At the foot of a robot's shoulder one corner looks unfinished: a screw head and a step in the metal. Make a small cover for it, one per robot, 300 a year.

Take the centre of the round turret's top as the origin. The turret has a radius of 44 mm. On it stands the shoulder's foot plate, x = ±42, y = ±22, 5 mm high. Its upright body is ±23 mm wide in x at its narrowest, and the 6.6 mm fillet at its bottom runs out on the plate at x = ±29.5. The screw is at x = 36, y = −15; its head is 7 mm wide and ends at z = 9.

The arm's fork swings past above, so stay below z = 12. The cover may overhang the turret's edge, as the next fixed part lies 6.5 mm lower. That part is a grommet 57.6 mm from the turret's axis, though, and a camera's cable 5 mm thick stands up out of it, past which the turret turns. It carries no load but gets knocks, drips and lint.

With three levels to fit round and only 300 a year, printing in PA12 powder needs no tool and makes the undersides in one go. The cover is painted and bonded to the turret.

It is a block from x = 23 to 45 and y = −33 to −9, 10.5 mm high, so 1.5 mm stays below the limit. The upright corners have a 6 mm radius and the top edge a 1.5 mm chamfer, which take knocks better than sharp corners. The camera's cable, whose near side stands at 55.1 mm, sets the end at y = −33: when the turret turns, the outer corner sweeps a radius of 53.4 mm and clears the cable by 1.7 mm. A cover that went on to y = −41 would sweep 58.4 mm and strike it.

The underside is stepped. It clears the foot plate by 0.2 mm above and 0.3 mm beside. Over the screw head the room is 9.3 mm high, which leaves a roof of 1.2 mm. This room ends at y = −11, 0.5 mm clear of the head, which leaves a wall of 2 mm at that end. If it ran out through the end at y = −9, the 1.5 mm chamfer would cut the roof down to a knife edge that chips. Next to the shoulder's body it is cut away up to x = 30, clear of the fillet. A pocket of 15 × 5 × 8 mm hollows the thick end, with 2.5 to 4 mm of wall round it.

CAD program (CadQuery, mm):

```python
"""Plug cover. The small cover at the shoulder's foot."""

import cadquery as cq

SADDLE_T = 5
SADDLE_W = 84
SADDLE_L = 44


def block(x0, x1, y0, y1, z0, z1, r=0):
    """A box between these faces, its upright edges rounded."""
    box = cq.Workplane("XY", origin=(x0, y0, z0)).box(x1 - x0, y1 - y0, z1 - z0, centered=False)
    return box.edges("|Z").fillet(r) if r else box


cover = (
    block(23, 45, -33, -9, 0, 10.5, r=6)  # its outer corner turns past the camera's cable
    .faces(">Z").edges().chamfer(1.5)
    .cut(block(0, SADDLE_W / 2 + 0.3, -SADDLE_L / 2 - 0.3, 0, 0, SADDLE_T + 0.2))
    .cut(block(0, 40, -19, -11, 0, 9.3))  # the screw head's room, with a wall at its end
    .cut(block(0, 30, -SADDLE_L / 2 - 0.3, 0, 0, 11))
    .cut(block(26, 41, -30, -25, 0, 8, r=2))
)

result = cover
```
